A drone's propeller blade is too thick at its root to be moulded solid in one go without voids. It is therefore built in two layers, and this is the inner one; the outer layer, of PA6-GF30, is moulded round it and must fuse to it. Distances are from the axis of the 10 mm pin on which the blade folds. The finished root is 13 mm thick. Further out the blade measures 10.4 x 76 mm (thickness by chord) at 90 mm, 7.8 x 110 at 140, 6.4 x 102 at 220 and 5.2 x 86 at 330. The piece must sit centred in the second mould while plastic flows over both faces. At 2,120 rpm the blade pulls on its pin with an estimated 4 kN. This anticlockwise hand is needed 16,000 times a year.

Voids come from thick sections, so the core takes the middle third of the thickness and leaves a third for each side. At the root that makes three layers of about 4.3 mm. It is moulded in the same glass-filled nylon as the outer layer, so that the two fuse.

The core follows the blade's camber and twist and ends 253 mm out. There the blade is only 6 mm thick and needs no core. Its share of the chord shrinks on the way, and its leading edge stays at least 4 mm inside the blade's.

An eye and ten small pips on each face locate it in the second mould. The 16 mm eye round the pin stands the full 13 mm high, and the pips reach the blade's skin. They stand two abreast at about 59, 110, 156, 200 and 243 mm, one toward the front edge and one toward the rear, so that the core cannot tilt. A single pip on each face, 216 mm out, would leave 208 mm free. Over that length a flat strip 3 mm thick (E about 9,000 MPa) bows by 0.01 x 208⁴ / (185 x 9,000 x 3³ / 12), or about 5 mm, under a pressure difference of only 0.01 MPa, and just 2 to 4 mm of plastic covers it. With the five rows of pips no free stretch is longer than 51 mm, and there the same strip bows by 0.02 mm. Toward its end the core is only 2 mm thick, and the 43 mm between pips bow by 0.01 x 43⁴ / (185 x 9,000 x 2³ / 12), or about 0.03 mm. Ten times the pressure would take 0.3 mm of the 2 mm that covers it there.

The eye also bears on the pin: 4,000 N / (10 x 13 mm²) is about 31 MPa.

CAD program (CadQuery, mm):

```python
"""Blade core CCW."""

import math
import cadquery as cq

ROOT_T = 13
BLADE_PIVOT = 45
BLADE_PIN = 10
PROP_D = 1397
BLADE_CAMBER, NECK_FULL, NECK_BLEND = 0.075, 0.3, 72  # the section starts nearly square and blends into the aerofoil
CORE_ROWS, CORE_COVER, CORE_SHARE, CORE_HALF, CORE_EYE, CORE_PIP = 13, 4, 1 / 3, 13, 16, (6, 4)  # the blade's first shot
CORE_PIPS, CORE_PIP_SHARES = [15, 27, 36, 42, 47], (0.2, 0.5)  # hundredths of the way through BLADE_ROWS; shares of the chord, front and rear
BLADE_ROWS = [(18, 16.4, 32.8, 12.6, 0, 0), (45, 19, 42, 12.8, 9, 0), (90, 30, 76, 10.4, 21, 2), (140, 40, 110, 7.8, 22.5, 5), (220, 38, 102, 6.4, 18.5, 10), (330, 32, 86, 5.2, 14.5, 17), (450, 25, 69, 4.2, 11.5, 25), (570, 17, 54, 3.2, 10, 33), (630, 11, 43, 2.6, 9, 37), (PROP_D / 2 - BLADE_PIVOT, 2, 26, 2, 9, 39)]


def tan(angle):
    return math.tan(math.radians(angle))


def plate(half, corner, height):
    """The upper half of a root plate, rounded at its inner end; it narrows upward."""
    return (
        cq.Workplane("XY")
        .moveTo(20, -half)
        .lineTo(20, half)
        .lineTo(corner - half, half)
        .tangentArcPoint((-half, half - corner), relative=False)
        .lineTo(-half, corner - half)
        .tangentArcPoint((corner - half, -half), relative=False)
        .close()
        .extrude(height, taper=1.5)
    )


def blade_rows(count=26):
    """The rows at even steps along smooth curves."""
    rows = []
    for k in range(count):
        s = k * (len(BLADE_ROWS) - 1) / (count - 1)
        i = min(int(s), len(BLADE_ROWS) - 2)
        t, (b, c) = s - i, BLADE_ROWS[i : i + 2]
        a = BLADE_ROWS[i - 1] if i else [2 * u - v for u, v in zip(b, c)]
        d = BLADE_ROWS[i + 2] if i + 2 < len(BLADE_ROWS) else [2 * v - u for u, v in zip(b, c)]
        rows.append([q + t * (r - p + t * (2 * p - 5 * q + 4 * r - w + t * (3 * (q - r) + w - p))) / 2 for p, q, r, w in zip(a, b, c, d)])
    return rows


def skin(row, s, side):
    """The point at share s of the chord on the upper (1) or lower (-1) face, or on the camber line (0)."""
    x, lead, chord, thick, pitch, rise = row
    y = lead - s * chord
    camber = 4 * BLADE_CAMBER * chord * s * (1 - s) * min((x - BLADE_ROWS[0][0]) / 100, 1)
    power = NECK_FULL + (1 - NECK_FULL) * min((x - BLADE_ROWS[0][0]) / NECK_BLEND, 1)
    half = 0.5 + (thick - 1) / 2 * (2.6 * math.sqrt(s) * (1 - s)) ** power
    return cq.Vector(x, y, rise + y * tan(pitch) + camber + side * half)


def aerofoil(row, side):
    return [skin(row, s, side) for s in (0, 0.03, 0.1, 0.2, 0.33, 0.5, 0.7, 0.87, 1)]


def curved_section(upper, lower):
    skins = [cq.Edge.makeSpline(points, parameters=list(range(len(points)))) for points in (upper, lower[::-1])]
    return cq.Wire.assembleEdges([skins[0], cq.Edge.makeLine(upper[-1], lower[-1]), skins[1], cq.Edge.makeLine(lower[0], upper[0])])


def core_section(row, out):
    """The middle layer of a section; it narrows as out goes from 0 at the root to 1 at the core's end."""
    first, last = CORE_COVER / row[2] + 0.1 * out, 0.88 - 0.3 * out
    return curved_section(*([skin(row, first + (last - first) * k / 5, side * CORE_SHARE) for k in range(6)] for side in (1, -1)))


def whole_blade():
    """A pair lifts 255 N at 1650 rpm and 16 N m, and 455 N at 2120 rpm and 30 N m."""
    blade = cq.Solid.makeLoft([curved_section(aerofoil(row, 1), aerofoil(row, -1)) for row in blade_rows()])
    # root
    pin_r = (BLADE_PIN + 0.34) / 2
    pin = cq.Solid.makeCone(pin_r - ROOT_T / 2 * tan(0.6), pin_r, ROOT_T / 2)
    root = plate(17, 14, ROOT_T / 2).cut(cq.Workplane(obj=pin)).mirror("XY", union=True)
    return cq.Workplane(obj=blade).union(root)


def blade_core():
    """The first shot, untrimmed: its eye and its pips, two abreast on each face, hold it in the middle of the second mould."""
    rows = blade_rows()[:CORE_ROWS]
    pips = [skin(blade_rows(101)[k], s, 0) for k in CORE_PIPS for s in CORE_PIP_SHARES]
    layer = cq.Solid.makeLoft([core_section(row, k / (CORE_ROWS - 1)) for k, row in enumerate(rows)], True)
    eye = cq.Solid.makeCone(CORE_EYE / 2, CORE_EYE / 2 - ROOT_T / 2 * tan(1.5), ROOT_T / 2)
    root = plate(CORE_HALF, 10, ROOT_T * CORE_SHARE / 2).union(cq.Workplane(obj=eye)).mirror("XY", union=True)
    core = cq.Workplane(obj=layer).union(root)
    for p in pips:  # they pass through the skin, which trims them
        pip = cq.Workplane("XY", origin=p.toTuple()).rect(*CORE_PIP).extrude(ROOT_T, taper=3)
        core = core.union(pip).union(pip.mirror("XY", p.toTuple()))
    return core


result = blade_core().intersect(whole_blade())
```
